- Insulates the coil sides in one slot of a motor's stator from the iron.
- The slot, from the shaft axis: between two parallel-sided teeth, 11 mm wide and 30° apart. Its floors lie square to each tooth at 57.5 mm, the backs of the tooth shoes at 42 mm. Each shoe reaches 8.8 mm from its tooth's centre line. Slot corners are rounded 0.5 mm.
- The core is 63 mm long. At both ends moulded saddles, 4.5 mm high, carry the wire over the tooth.
- A winding needle, 2 mm wide, passes between the shoes into the lined slot; 0.71 mm wire is pulled tight against the liner.
- 400 V inverter supply; the winding reaches about 168 °C. Resin is poured in afterwards.
- Twelve slots a motor, 36,000 a year.

Every tenth of a millimetre here is lost to copper, so the liner is film, not a moulded wall. It is 0.25 mm polyester faced with aramid paper on both sides, for the 168 °C winding. The blank is laser-cut and creased over a hot form, which at 36,000 a year needs no cutting die.

It follows the slot: down one tooth, along the floor and up the next. At each shoe it turns into a lip that ends 9.7 mm from the tooth's centre line, 0.9 mm past the shoe's edge, so wire can't touch the steel corner. The two lips still leave 3 mm between them for the 2 mm needle.

The liner is 69 mm long and stands 3 mm out of each end of the core. There it laps the saddles, so no bare edge of iron lies beside the wire. The lips trap it until the coil and resin hold it.

The part in CadQuery (millimetres):

```python
"""Slot liner."""

import math
import cadquery as cq

SHEET = 0.5
SHEETS = 126
STACK = SHEET * SHEETS
TEETH = 12
TOOTH_W = 11
SHOE_BACK = 42
SLOT_FLOOR = 57.5
SLOT_R = 0.5
HALF_SLOT = math.radians(180 / TEETH)
LINER_T, LINER_LIP, LINER_OVER = 0.25, 9.7, 3


def slot_wall(inset, start):
    """Corners round one slot, down one tooth's flank, along the floor and up the next; the first tooth stands on the y axis."""
    floor = SLOT_FLOOR - inset
    half = [(TOOTH_W / 2 + inset, start), (TOOTH_W / 2 + inset, floor)]
    return [*half, (floor * math.tan(HALF_SLOT), floor), *(on_next_tooth(p) for p in reversed(half))]


def on_next_tooth(point):
    x, y = point
    c, s = math.cos(2 * HALF_SLOT), math.sin(2 * HALF_SLOT)
    return (y * s - x * c, y * c + x * s)


def liner_wall(inset):
    """The slot's wall, with a lip behind each tooth's shoe."""
    lip = (LINER_LIP, SHOE_BACK + inset)
    return [lip, *slot_wall(inset, SHOE_BACK + inset), on_next_tooth(lip)]


def make_slot_liner():
    """It stands out of both ends of the stack and laps the saddles there."""
    length = STACK + 2 * LINER_OVER
    outer, inner = liner_wall(0), liner_wall(LINER_T)
    liner = cq.Workplane("XY").polyline([*outer, *reversed(inner)]).close().extrude(length)
    for wall, radius in ((outer, SLOT_R), (inner, SLOT_R - LINER_T)):
        for x, y in wall[1:-1]:
            corner = cq.selectors.NearestToPointSelector((x, y, length / 2))
            liner = liner.edges("|Z").edges(corner).fillet(radius)
    return liner


result = make_slot_liner()
```
